- Indicating hand of a dial pressure gauge that may hang upright or lie on its back.
- Datum: spindle axis, blade along x, underside z = 0.
- Hub: 2.5 mm neck through the hand; 4.6 flange in front, 3.0 riveted bead behind.
- Scale: white, black ticks from radius 21.7, whole-bar blocks from 19.2.
- Stop pin: 1.4 across. At rest its centre is 14.0 along the blade and 1.23 to one side; nothing else may touch it.
- Screw heads on the dial: 1.2 below the underside.
- Drive: a light movement whose hairspring gives only 0.02 N mm at zero, so weight off the axis shows in the reading.
- Read from a metre away.
- 200,000 a year.

With so little torque available, the hand must be light and balanced. It is blanked from 5052 aluminium strip, 0.3 thick, and painted black against the white scale.

The blade is 21.2 long, 0.5 short of the ticks and over the whole-bar blocks. It tapers from 2.0 to 0.6, twice the strip's thickness, so the punch can still cut it cleanly. At 14 mm its half width is 0.53, which meets the pin's 0.7 radius at 1.23 from the midline.

Behind the axis, a tail 9.7 long flares toward its end and balances most of the blade. It stays 3.6 inside the pin's circle. Round the 2.5 hole an eye of 5.7 leaves a ring 1.6 wide, enough to carry the hub's flange and take the riveting.

The part in FreeCAD (millimetres):

```python
"""Pointer. It points along x; the flared tail balances the blade."""

import FreeCAD as App
import Part
from FreeCAD import Vector

BLADE_L, BLADE_ROOT, BLADE_TIP, EYE_D = 21.2, 2, 0.6, 5.7
TAIL_L, TAIL_R, TAIL_SIDE = 9.7, 1.1, [(-2, 1.3), (-5, 1.8), (-8.9, 3.6)]
POINTER_T = 0.3
HUB_NECK = 2.5

tip = BLADE_L - BLADE_TIP / 2
root, middle, end = [Vector(x, y, 0) for x, y in TAIL_SIDE]
root_low, middle_low, end_low = [Vector(x, -y, 0) for x, y in TAIL_SIDE]

blade_top = Vector(0, BLADE_ROOT / 2, 0)
blade_low = Vector(0, -BLADE_ROOT / 2, 0)
tip_top = Vector(tip, BLADE_TIP / 2, 0)
tip_low = Vector(tip, -BLADE_TIP / 2, 0)

outline = [
    Part.LineSegment(root, blade_top),
    Part.LineSegment(blade_top, tip_top),
    Part.Arc(tip_top, Vector(BLADE_L, 0, 0), tip_low),
    Part.LineSegment(tip_low, blade_low),
    Part.LineSegment(blade_low, root_low),
    Part.Arc(root_low, middle_low, end_low),
    Part.Arc(end_low, Vector(-TAIL_L, 0, 0), end),
    Part.Arc(end, middle, root),
]
wire = Part.Wire([curve.toShape() for curve in outline])
pointer = Part.Face(wire).extrude(Vector(0, 0, POINTER_T))

tail_corners = [
    e for e in pointer.Edges
    if e.BoundBox.ZLength > POINTER_T / 2 and e.CenterOfMass.x < middle.x
]
pointer = pointer.makeFillet(TAIL_R, tail_corners)

eye = Part.makeCylinder(EYE_D / 2, POINTER_T)
pointer = pointer.fuse(eye).removeSplitter()
eye_corners = [
    e for e in pointer.Edges
    if e.BoundBox.ZLength > POINTER_T / 2 and abs(e.CenterOfMass.x) < EYE_D / 2
]
pointer = pointer.makeFillet(POINTER_T, eye_corners)

result = pointer.cut(Part.makeCylinder(HUB_NECK / 2, POINTER_T))
Part.show(result)
```
